On each side of a cargo drone two parallel legs run down to a landing runner, and this crosspiece keeps them from swaying fore and aft. With its own middle as datum, the legs are 18 mm tubes 66 mm to either side, each with a 3.3 mm rivet hole on its outward face at the crosspiece's height; the next crosspiece is 154 mm up the legs and the runner 119 mm down. A landing with some drift drags the runner fore or aft with 170 N, it all happens in mud and rain, and 2,000 pieces are made a year.

Each leg takes half the drag, 85 N. Bending between the neighbouring joints puts 85 × (59 + 77) mm = 11.6 N m on each end of the crosspiece. It must be stiff in the plane of the two legs and can be thin across it.

Glass-filled nylon moulds sleeves and bar together. The sleeves are 22 mm long on the tubes with a wall of about 2.5 mm, and one rivet fixes each to its leg. Riveted only, they still let the legs sway: the draft widens the bores from 18.1 mm in the middle to 18.3 mm at the ends, and the rivet is a mere pivot for this moment, so a leg tilts 0.16 mm in 11 mm, over 0.8°, before its sleeve resists. Each sleeve is therefore also bonded to its leg with a gap-filling epoxy, which sets while the rivet holds the height and a jig holds the legs square to the bar. The epoxy is spread on the legs at the crosspiece's place, and the crosspiece is slid to and fro there before it is riveted, so that both ends of the bores fill. The moment presses on this filling with at most 6 × 11,600 N mm / (18 × 22² mm³) = 8 MPa. Epoxy and nylon carry that easily, even where the glue grips the nylon poorly.

The bar is 16 mm high and 7.6 thick. Solid, it would sink and cool slowly, so three long slots leave two walls of about 2 mm. At the end of the slots the moment has fallen to 9.2 N m and the stress is about 55 MPa, which the material carries.

Bores and slots all run along the legs, so a plain two-part mould makes them without slides. Only the rivet holes are drilled afterwards.

The model, in OpenSCAD:

```openscad
// Brace.

$fn = 96;

DRAFT = 1;  // mouldings
CORE_DRAFT = 0.6;  // their ribs and bores
RIVET_HOLE = 3.3;
LEG_D = 18;
LEG_Y = 66;
LEG_SEAT = LEG_D + 0.1;
FITTING_D = 23;

// A round boss or hole; it narrows by the draft.
module pin(d, length, draft = 0) {
    cylinder(h = length, r1 = d / 2, r2 = d / 2 - length * tan(draft));
}

// A centred rectangle drawn up from z = 0; it narrows by the draft.
module pad(size, height, draft = 0) {
    inset = 2 * height * tan(draft);
    linear_extrude(height = height, scale = [1 - inset / size.x, 1 - inset / size.y])
        square(size, center = true);
}

module both_ways() {
    children();
    mirror([0, 0, 1]) children();
}

module at_legs() {
    for (y = [-LEG_Y, LEG_Y])
        translate([0, y, 0]) children();
}

// Two sleeves for the legs of one side, and the slotted bar between them.
module rung(height) {
    difference() {
        union() {
            both_ways() pad([7.6, 2 * LEG_Y], height - 3, DRAFT);
            at_legs() both_ways() pin(FITTING_D, height, CORE_DRAFT);
        }
        for (y = [-36, 0, 36])
            translate([0, y, 0]) both_ways() pad([3.2, 33], height, -DRAFT);
    }
}

module leg_bores() {
    at_legs() both_ways() pin(LEG_SEAT, 25, -CORE_DRAFT);
}

module brace_moulding() {
    difference() {
        rung(11);
        leg_bores();  // gap-filling epoxy takes up their draft and bonds them to the legs
    }
}

difference() {
    brace_moulding();
    at_legs() rotate([0, 90, 0]) pin(RIVET_HOLE, FITTING_D);
}
```
